The arm of a bomb-disposal robot stands on a slewing spindle. Its reducer must not feel the arm's overturning moment, so we need a bearing support on the deck around the spindle.

Heights are from the deck's top face, on the spindle's axis. The spindle has a 50 mm journal from a shoulder at 8 mm up to 52 mm; the shoulder is 54 mm across. Use two sealed ball bearings of 50 x 72 x 12 mm, rated at 14.5 kN. The deck has eight M6 clearance holes on a 100 mm circle, the first 22.5° from the fore-and-aft line, with threads beneath. Stay within 59 mm of the axis and below 54 mm, where a seal begins.

The worst moment is 215 N m, from any side. The slewing itself is slow, 14° a second. The space is closed and dry. Sixty a year.

Bearing spread settles the layout. I put one bearing at each end of the journal, from 8 to 20 mm and from 40 to 52 mm. Their middles are then 32 mm apart, and 215 N m loads each with 6.7 kN. The 14.5 kN is the dynamic rating; at 14° a second the static one counts, about 11.7 kN for this size. That is 1.7 times the load, enough for slow slewing.

The part is round, so it is turned from 6061 bar, with the eight 6.6 mm holes drilled in a jig. An inner shoulder of 67 mm bore separates the seats: the lower bearing goes in from below and the upper one from above, each against its own stop. The seats are 0.024 mm under 72 mm for a press fit, and the wall round them is 4 mm.

The foot is 114 mm across and 6 mm thick. On the 100 mm circle the most loaded screw sees 4 × 215 / (8 × 0.1) = 1.1 kN, which is light for an M6. A short cone joins the foot to the 80 mm barrel. The top ends at 52 mm, 2 mm under the seal.

CAD program (FreeCAD, mm):

```python
"""Turret tower."""

import math
import FreeCAD as App
import Part
from FreeCAD import Vector

Z = Vector(0, 0, 1)
CLEAR = {2.5: 2.9, 3: 3.4, 4: 4.5, 5: 5.5, 6: 6.6}  # ISO 273 clearance holes
N7 = 0.012  # ISO 286: this bearing's seat lies so much under its ring on the radius, twice that on the diameter


def circle_of(d, count, start=0):
    return [(d / 2 * math.cos(a), d / 2 * math.sin(a)) for a in (math.radians(start + 360 * k / count) for k in range(count))]


TURRET_FLANGE = 114
TURRET_BOLTS = circle_of(100, 8, 22.5)
TURRET_BEARING, TURRET_BEARINGS_AT, TOWER_D, TOWER_FOOT = (50, 72, 12), (8, 40), 80, 6  # two 6910 above the deck: 6.7 kN each at 215 N m


def at_z(spots, z):
    return [Vector(x, y, z) for x, y in spots]


def spin(*section):
    """Revolves a half section of (radius, z) corners about z."""
    points = [Vector(r, 0, z) for r, z in section]
    return Part.Face(Part.makePolygon(points + points[:1])).revolve(Vector(0, 0, 0), Z, 360)


def rods(points, way, d, length):
    return [Part.makeCylinder(d / 2, length, p, way) for p in points]


def make_turret_tower():
    """It holds the spindle's two bearings, which take the arm's overturning moment off the reducer."""
    seat, r = (TURRET_BEARING[1] - 2 * N7) / 2, TOWER_D / 2
    low, top = (z + TURRET_BEARING[2] for z in TURRET_BEARINGS_AT)
    tower = spin((seat + 0.5, 0), (TURRET_FLANGE / 2, 0), (TURRET_FLANGE / 2, TOWER_FOOT), (r + 2, TOWER_FOOT), (r, TOWER_FOOT + 2), (r, top), (seat + 0.5, top), (seat, top - 0.5), (seat, TURRET_BEARINGS_AT[1]),
                 (seat - 2.5, TURRET_BEARINGS_AT[1]), (seat - 2.5, low), (seat, low), (seat, 0.5))
    return tower.cut(rods(at_z(TURRET_BOLTS, 0), Z, CLEAR[6], TOWER_FOOT))


result = make_turret_tower()
Part.show(result)
```
